Inside a vacuum bin's front rails, this slider carries a push of up to 40 N from a pawl near one end to the door's catch at the other; 100,000 a year, in dust. Heights are from the pawl end of the bin and distances from its axis: it runs 8 mm in a channel 8.9 mm wide, between a bed 57 mm out and keepers 59.45 mm out, which end 1.3 mm from its centreline, at 38.5 to 41.2 mm (right side only) and 175.3 to 178.3 mm; the pawl's lobe lifts it from 30.5 mm, working up to 8.8 mm left of centre, and the pawl's finger stands in front of the strip, from 60.2 mm out, and reaches up to 37.8 mm. It must push a barb, whose knee is 60.8 mm out at 180.9 mm, beyond two lips 61.4 mm out and 2.6 mm apart; a 4.8 mm return spring, 18.8 mm long as fitted, bears on a fixed lug at 146.8 mm, and a fixed peg 4 mm wide, at 67 to 70 mm and 57.9 mm out, is there to stop it.

It slides dry in dust, so I choose acetal, injection moulded in a two-plate tool. The strip is 8.4 × 2 mm and 148 mm long. Alone it would bow at about 7 N between its ends. A spine 2 mm wide and 3.5 mm high raises that to about 60 N, and it fits between the lips.

At the tip the spine drops 2 mm over 4.3 mm, a 25 degree ramp. Its full height is 62.7 mm out, 1.3 mm beyond the lips, which carries the barb clear.

A foot reaches 13 mm to the left. Its rounded end leaves it flat out to 8.8 mm, where the lobe works. The return spring lies in a raised box cored from behind. A groove under the strip is 8 mm longer than the peg, so the peg stops the rod both ways. A notch in the right edge lets the rod drop past the lower keeper, 3.5 mm short of its place, before it slides home.

The part in OpenSCAD (millimetres):

```openscad
// Rod.

$fn = 96;
eps = 0.01;

DRAFT = 0.5;
PLAY = 0.25;
WALL = 2;
RIB = 1.5;
KEEPER_X = [1.3, 6.4];
FOOT_KEEPER_Z = [38.5, 41.2];
STROKE = 8;     // working stroke
FITTING = 3.5;  // the slide that engages the keepers on assembly
ROD_W = 8.4;
ROD_Y = [57.2, 59.2];
ROD_Z = [30.5, 178.5];
SPINE_W = 2;
SPINE_Y = 62.7;
FOOT_X = -13;
FOOT_H = 9.2;
FOOT_R = 4.2;
BOX_Y = 63.8;
BOX_Z = [126.5, 154];
RAMP_H = 2;  // the spine's ramp
RAMP_L = 4.5;
PEG_W = 4;   // the peg under the rod
PEG_Y = 57.9;
PEG_Z = [67, 70];
PIVOT_Z = 24.3;
FINGER_L = 13.5;
SPRING_Z = BOX_Z[0] + RIB;

back = ROD_Y[0];
face = ROD_Y[1];
heel = ROD_Z[0];
tip = ROD_Z[1];
half = ROD_W / 2;

// An extrusion that narrows by the draft.
module tapered(y, width, zs, depth) {
    height = zs[1] - zs[0];
    shrink = 2 * depth * tan(DRAFT);
    translate([0, -y, (zs[0] + zs[1]) / 2])
        rotate([90, 0, 0])
            linear_extrude(depth, scale = [1 - shrink / width, 1 - shrink / height])
                square([width, height], center = true);
}

// A pocket drawn from its floor: it widens by the draft.
module flared(y, width, zs, depth) {
    grow = depth * tan(DRAFT);
    tapered(y - depth, width + 2 * grow, [zs[0] - grow, zs[1] + grow], depth);
}

// Spine; its ramp wedges the door's barb off its lips and, to the end of the stroke, pushes it and the door onward
module spine() {
    start = PIVOT_Z + FINGER_L + 0.5;
    intersection() {
        rotate([90, 0, 90])
            linear_extrude(2 * SPINE_W, center = true)
                polygon([
                    [-face, start],
                    [-face + eps, start],
                    [-face + eps, tip - 0.2],
                    [RAMP_H - SPINE_Y, tip - 0.2],
                    [-SPINE_Y, tip - RAMP_L],
                    [-SPINE_Y, start + 3]
                ]);
        tapered(face - eps, SPINE_W, ROD_Z, BOX_Y - face + eps);
    }
}

// A rounded corner of the strip, with its draft
module corner(x, z, r) {
    translate([x, -back, z])
        rotate([90, 0, 0])
            cylinder(h = face - back, r1 = r, r2 = r - (face - back) * tan(DRAFT));
}

// The fillet between the strip and its foot
module foot_fillet(r) {
    depth = face - back;
    difference() {
        translate([-half - r, -face, heel + FOOT_H - r])
            cube([2 * r, depth, 2 * r]);
        translate([-half - r, -back + eps, heel + FOOT_H + r])
            rotate([90, 0, 0])
                cylinder(
                    h = depth + 2 * eps,
                    r1 = r - eps * tan(DRAFT),
                    r2 = r + (depth + eps) * tan(DRAFT)
                );
    }
}

// Strip with its foot
module strip() {
    tip_r = 0.8;
    hull() {
        tapered(back, ROD_W, [heel, tip - tip_r], face - back);
        for (side = [-1, 1])
            corner(side * (half - tip_r), tip - tip_r, tip_r);
    }
    hull() {
        tapered(back, ROD_W, [heel, heel + FOOT_H], face - back);
        for (z = [heel + FOOT_R, heel + FOOT_H - FOOT_R])
            corner(FOOT_X + FOOT_R, z, FOOT_R);
    }
    foot_fillet(0.5);
}

// Section of the spring box: drafted sides, and rounded corners at the far end
module box_section(width, depth, r) {
    foot = width / 2 + tan(DRAFT);
    end = width / 2 - depth * tan(DRAFT);
    intersection() {
        offset(r = r)
            offset(delta = -r)
                polygon([[-foot, -1], [foot, -1], [end, depth], [-end, depth]]);
        translate([-width, 0])
            square([2 * width, depth + 1]);
    }
}

// Spring box
module block() {
    height = BOX_Z[1] - BOX_Z[0];
    translate([0, -back, (BOX_Z[0] + BOX_Z[1]) / 2])
        intersection() {
            mirror([0, 1, 0])
                linear_extrude(height + 2, center = true)
                    box_section(ROD_W, BOX_Y - back, 0.5);
            rotate([0, 90, 0])
                mirror([0, 1, 0])
                    linear_extrude(ROD_W + 2, center = true)
                        box_section(height, BOX_Y - back, 0.5);
        }
}

// Notch that passes the foot keeper on assembly
module notch() {
    z0 = FOOT_KEEPER_Z[0] + FITTING - PLAY;
    z1 = FOOT_KEEPER_Z[1] + FITTING + PLAY;
    x = KEEPER_X[0] - 0.2;
    r = 0.6;
    translate([0, -back + eps, 0])
        rotate([90, 0, 0])
            linear_extrude(face - back + 2 * eps)
                hull() {
                    for (z = [z0 + r, z1 - r])
                        translate([x + r, z])
                            circle(r);
                    translate([x + r, z0])
                        square([ROD_W - x - r, z1 - z0]);
                }
}

difference() {
    union() {
        spine();
        strip();
        block();
    }
    flared(PEG_Y + 0.4, PEG_W + 0.6, [PEG_Z[0] - STROKE, PEG_Z[1]], WALL);
    // Spring box, cored from behind
    flared(BOX_Y - RIB, ROD_W - 2 * RIB, [SPRING_Z, BOX_Z[1] - RIB], BOX_Y - back);
    notch();
}
```
